Two of these hold a control box on the deck of a washing head; 300 a year.

Work from the line where the box's side wall, carried straight down, meets the deck, midway between the screws. The box's floor hangs 20 mm above the deck, because a brake resistor lies beneath. The wall has two M5 threads 26 mm up, 13 mm to either side. The deck has two M5 threads 15 mm out, also 13 mm to either side. Box and deck are aluminium, the box painted and the deck bare. The deck is round: 23 mm ahead of the midpoint it ends 28 mm out.

Allow 5 kg for the box with its contents. Its middle lies 39 mm ahead of the midpoint and 87 mm above the deck. Count on shocks of 5 g in any direction, as the machine also works on walls and overhead. Salt spray all day, and the screws are undone for service.

An angle with four holes is all this needs, so it is laser-cut and bent once from 3 mm stainless 304. Bare stainless suits screws that are undone in salt spray, where paint would chip. Wet with salt, it eats into the aluminium that it touches, so feet and screws go on with an insulating joint paste, renewed at each service.

The upright leg is 35 mm high, which leaves 9 mm above the wall's holes. The deck leg is 24 mm wide and stays inside the round edge. Both are 46 mm long, 10 mm past each hole. The inside bend radius is 3 mm, one thickness, and the deck's screw heads clear it.

A 5 g shock on 5 kg is 245 N, or 123 N a foot. Sideways, the upright bends over 23 mm: 2.8 N m on a section of 46 x 3 mm is 41 MPa.

A shock backward and off the deck is worse. It tips the box about the rear ends of the feet, with a lever of 107 mm to the box's middle: 26 N m, or 13 N m a foot. Taken by the front deck screw alone, 36 mm from that end, this is a pull of 365 N. That half of the deck leg bends over 13.5 mm, from the upright's middle to the screw: 4.9 N m on the 17 x 3 mm beside the hole is 193 MPa. Stainless 304 yields at 205 MPa or more, so the foot holds, with little to spare.

The wall's holes are 5.5 mm and the deck's 6 mm; the extra play takes up the bend's error. Free corners are rounded to 5 mm, for hands and cables.

The part in CadQuery (millimetres):

```python
"""Box foot. x runs out from the box's wall."""

import cadquery as cq

SIDES = (-1, 1)
CLEAR = {3: 3.4, 4: 4.5, 5: 5.5, 6: 6.6, 8: 9}
BRACKET_T = 3
DECK_Z = 103
BOX_HALF = (72, 80)
FOOT_SCREW_Y, FOOT_SCREW_X, FOOT_SCREW_Z = (18, 44), 87, 129

FOOT_HALF, FOOT_H, FOOT_W, FOOT_R = 23, 35, 24, 5

t, half = BRACKET_T, (FOOT_SCREW_Y[1] - FOOT_SCREW_Y[0]) / 2

wall_holes = (
    cq.Workplane("YZ")
    .pushPoints([(s * half, FOOT_SCREW_Z - DECK_Z) for s in SIDES])
    .circle(CLEAR[5] / 2)
    .extrude(t)
)
base_holes = (
    cq.Workplane("XY")
    .pushPoints([(FOOT_SCREW_X - BOX_HALF[0], s * half) for s in SIDES])
    .circle((CLEAR[5] + 0.5) / 2)
    .extrude(t)
)

foot = (
    cq.Workplane("XZ")
    .moveTo(0, FOOT_H)
    .lineTo(0, 2 * t)
    .tangentArcPoint((2 * t, 0), relative=False)
    .lineTo(FOOT_W, 0)
    .lineTo(FOOT_W, t)
    .lineTo(2 * t, t)
    .tangentArcPoint((t, 2 * t), relative=False)
    .lineTo(t, FOOT_H)
    .close()
    .extrude(FOOT_HALF, both=True)
    .edges("(|X and >Z) or (|Z and >X)")
    .fillet(FOOT_R)
    .cut(wall_holes)
    .cut(base_holes)
)

result = foot
```
